Suction cups on a glass lifter are moved along a bar of 60 mm square tube on sliding sleeves, set by hand without tools at holes 140 mm apart in the bar's rear face; neighbouring holes may both be in use. To suit its place, a sleeve carries either a 50 mm square cross tube welded to its front or a 32 mm round cup guide welded above or below, and it is locked by an M8 clamping lever whose 5.5 mm point enters the hole. Up to 2 kN acts at the cup faces, 187 mm ahead of the bar's axis, in any direction as the frame turns; the lifter works indoors, and 320 sleeves are needed a year.

A short piece of square tube is already a sleeve, so I saw it from sized S355 tube, 70 mm square with 4 mm walls. Its 62 mm bore leaves 2 mm of play on the bar, enough to slide after zinc plating and within the tubes' tolerances. The tube must come without an inside weld bead, which would use up that play. The flat outside takes the cross tube or the round guide equally well, so one part serves all four places.

The length is 80 mm. With the bar upright, 2 kN at 187 mm makes 0.37 kN·m, which the ends of the sleeve take as a couple of about 7 kN. It still leaves 60 mm between sleeves at neighbouring holes.

In the middle of the rear wall is a single 10.5 mm hole. It centres an M8 weld nut for the lever, because a 4 mm wall is too thin for a thread that is tightened every day. The lever's point then carries 2 kN along the bar at 84 MPa in shear.

The part in CadQuery (millimetres):

```python
"""Bar sleeve."""

import cadquery as cq

SOCKET = 70
SLEEVE_WALL = 4
SLEEVE_CORNER = 7
SLEEVE_L = 80
WELD_NUT_PILOT = 10.5


def rounded_bar(w, h, r):
    return cq.Workplane("XY").box(w, h, SLEEVE_L).edges("|Z").fillet(r)


size = SOCKET
bore = size - 2 * SLEEVE_WALL

part = rounded_bar(size, size, SLEEVE_CORNER).cut(
    rounded_bar(bore, bore, SLEEVE_CORNER - SLEEVE_WALL)
)

pilot = (
    cq.Workplane("YZ", origin=(-size / 2, 0, 0))
    .circle(WELD_NUT_PILOT / 2)
    .extrude(10)
)

result = part.cut(pilot)
```
